A picking lance, cut from 10 mm plate, needs a foot by which it hangs from a robot. Datum: the robot flange's axis; x and y lie in the foot's plane, and the lance's mid-plane is y = 0.

- Above is a flat adapter, 14 mm thick, with a 20 mm centring bore. Four M6 × 25 screws on a 50 mm circle, at 45°, go up through foot and adapter into flange threads 9 mm deep.
- Below, the lance's top edge runs from x = −37 to 0. Three M4 × 12 screws come down into it at x = −33, −24 and −15; its threads are 8 mm deep.
- The M4 heads may not touch the adapter.
- Worst load: 150 N in any level direction, 340 mm below the foot.
- The M6 screws must be reachable with the lance in place.
- Damp, dusty store.
- Yearly need: 1000.

Sideways knocks are the hard case, because the lance's edge is only 10 mm wide. The moment is 150 N × 0.34 m = 51 N m, on a lever of 5 mm from screw line to edge. Each of the three M4 screws then carries 3.4 kN. Under a 7 mm head that is about 150 MPa, which 6061-T6 bears.

The foot is 10 mm thick. From above, the M4 heads sink 4.5 mm, half a millimetre below the face, and clamp on 5.5 mm. From below, the M6 heads sink 6.5 mm and clamp on 3.5 mm, which leaves 7.5 mm of screw in the flange. Their recesses start 7 mm from the lance's sides, so a key passes.

A diameter of 76 mm just encloses the outermost M4 recess. A spigot 3 mm high centres the foot in the adapter.

The foot is round with holes from both faces, so it is turned from bar and then drilled.

The model, in build123d:

```python
"""Lance foot. z = 0 lies 54.2 mm above the robot flange's face, so the foot's underside is at z = -78.2."""

import math
from collections import namedtuple
from types import SimpleNamespace as Sizes
from build123d import *

FLANGE_REACH = 113.2
SLIP = 0.02
LEAD_IN = 0.5
SUNK = 0.3
CLEARANCE = {2: 2.4, 2.5: 2.9, 3: 3.4, 4: 4.5, 5: 5.5, 6: 6.6, 10: 11}
WRIST = Sizes(name="Wrist", tube=8, tube_bore=7, bush=9, shaft=12, shaft_bore=9.5, groove=11.45, circlip=1.2, clutch=15, tooth=21, pins=19.6, guides=20.5,
              mouth=29.2, slider=25.5, carrier=33, arm=22.8, pivot=25, solenoid=30, posts=35.5, post_angles=(90, 205, 330), heat_angles=(),
              code=Sizes(reader="iC-MU150", pole=1.5, pairs=32, r=17.3),
              board=39, gap=30, teeth=46, arch=14.5, centre_leads={"power": 34, "out": 28}, edge_leads={"power": 46, "in": 42}, brake_lead=23,
              plugs=Sizes(motor=(20, -2), centre_power=(13.5, 21), edge_power=(26, 18), data={"in": (18, -17), "out": (-5, 17)}, brake=(0, -16)))
SMALL = Sizes(name="Small", neck=43, belly=(45, 66), crown=43, height=118, branch_z=59, branch_x=47, flare=0.7, wall=3.3,
              rim=(63, 88, 104.5), trim=(75.5, 94, 108), cap_wall=2, cap_round=5, cap_fillet=1, pillar=(3, 48), pillars=37, pillar_angles=(60, 180, 300),
              spigot=34.5, spigot_bore=29.5, web=11, seam_screw=(3, 10), seam_grip=3.5, band_from=3, slide_ring=3,
              rear=WRIST, deck=61.5, floor=9, wave=Sizes(waves=3.5, thickness=0.4, free=14, newtons=50),
              gear=Sizes(size=17, series="standard", ratio=100, rated=24, lasting=39, peak=54, grams=760,
                         face=14.5, ring=18.2, seat=40.5, r=40, hub=30, pitch=21.5, bearing=16, width=4,
                         shaft=12.5, bore=9.5, cover=3.5, thread=3, bolts=37, bolt_length=30, output_bolts=26, output_length=10),
              motor=Sizes(r=30, stack=10, winding=4.5, rim=1.8, gap=21.5, bore=16.5, slots=18, torque=0.5, peak=1.4, rpm=4000, idle=6200, amps=5.5, grams=190,
                          lead=80, set_screw=(2, 6)))
FLANGE_FACE = SMALL.branch_z - FLANGE_REACH
FLANGE_BOLTS = 25
ADAPTER_T = 14
FOOT_R = 38
FOOT_T = 10
LANCE_TOP = FLANGE_FACE - ADAPTER_T - FOOT_T
LANCE_SCREWS = (-33, -24, -15)
Bore = namedtuple("Bore", "at d depth kind pitch", defaults=("plain", None))  # at: on the face, z out of the work


def polar(r, angle):
    return r * math.cos(math.radians(angle)), r * math.sin(math.radians(angle))


def spaced(count, start=0.0):
    return [start + 360 * n / count for n in range(count)]


def around(r, angles, z=0.0, down=False):
    """Places on a circle, looking up or down."""
    return [Pos(*polar(r, a), z) * Rot(180 * down, 0, 0) for a in angles]


def broken(corners):
    """An outline with its chamfers: a corner's third number is the size of its chamfer."""
    points = []
    for before, corner, after in zip(corners[-1:] + corners, corners, corners[1:] + corners[:1]):
        here = Vector(*corner[:2])
        ends = [here + (Vector(*p[:2]) - here).normalized() * corner[2] for p in (before, after)] if len(corner) > 2 else [here]
        points += [(p.X, p.Y) for p in ends]
    return points


def sketch_of(corners, plane=Plane.XZ):
    """A sketch from corners; on XZ these are (radius, height) of a turned piece."""
    with BuildSketch(plane) as sketch:
        with BuildLine():
            Polyline(broken(corners), close=True)
        make_face()
    return sketch.sketch


def cleared(places, d, depth, kind="plain"):
    return [Bore(at, CLEARANCE[d], depth, kind) for at in places]


def sink_diameter(bore):
    return 2.24 * next(d for d, hole in CLEARANCE.items() if hole == bore.d)  # ISO 10642


def cutters(bores):
    """The room that each hole takes: a thread at its major diameter with the tap drill's run-out, a countersink with its cone."""
    solids = []
    for bore in bores:
        r, wall = bore.d / 2, [(bore.d / 2, 0.5), (bore.d / 2, -bore.depth)]
        if bore.kind == "tap":
            wall += [(r - bore.pitch / 2, -bore.depth), (r - bore.pitch / 2, -bore.depth - 2 * bore.pitch)]
        if bore.kind == "sunk":
            top = sink_diameter(bore) / 2 + SUNK
            wall = [(top, 0.5), (top, 0), (r, r - top), (r, -bore.depth)]
        outline = Wire.make_polygon([(x, 0, z) for x, z in [(0, 0.5), *wall, (0, wall[-1][1])]])
        solids.append(bore.at * Solid.revolve(Face(outline), 360, Axis.Z))
    return solids


def tool_bolts(z):
    return around(FLANGE_BOLTS, spaced(4, 45), z, down=True)


def lance_foot_outline():
    top = LANCE_TOP + FOOT_T
    return [(0, LANCE_TOP), (FOOT_R, LANCE_TOP, 1), (FOOT_R, top, 1), (10 - SLIP, top), (10 - SLIP, top + 3, LEAD_IN), (0, top + 3)]


def lance_screws(z):
    return [Pos(x, 0, z) for x in LANCE_SCREWS]


def lance_foot_holes():
    return [*cleared(tool_bolts(LANCE_TOP), 6, FOOT_T), *(Bore(at, 11, 6.5, "spot") for at in tool_bolts(LANCE_TOP)),
            *cleared(lance_screws(LANCE_TOP + FOOT_T), 4, FOOT_T), *(Bore(at, 7.5, 4.5, "spot") for at in lance_screws(LANCE_TOP + FOOT_T))]


with BuildPart() as foot:
    revolve(sketch_of(lance_foot_outline()), Axis.Z)
    add(cutters(lance_foot_holes()), mode=Mode.SUBTRACT)

result = foot.part
```
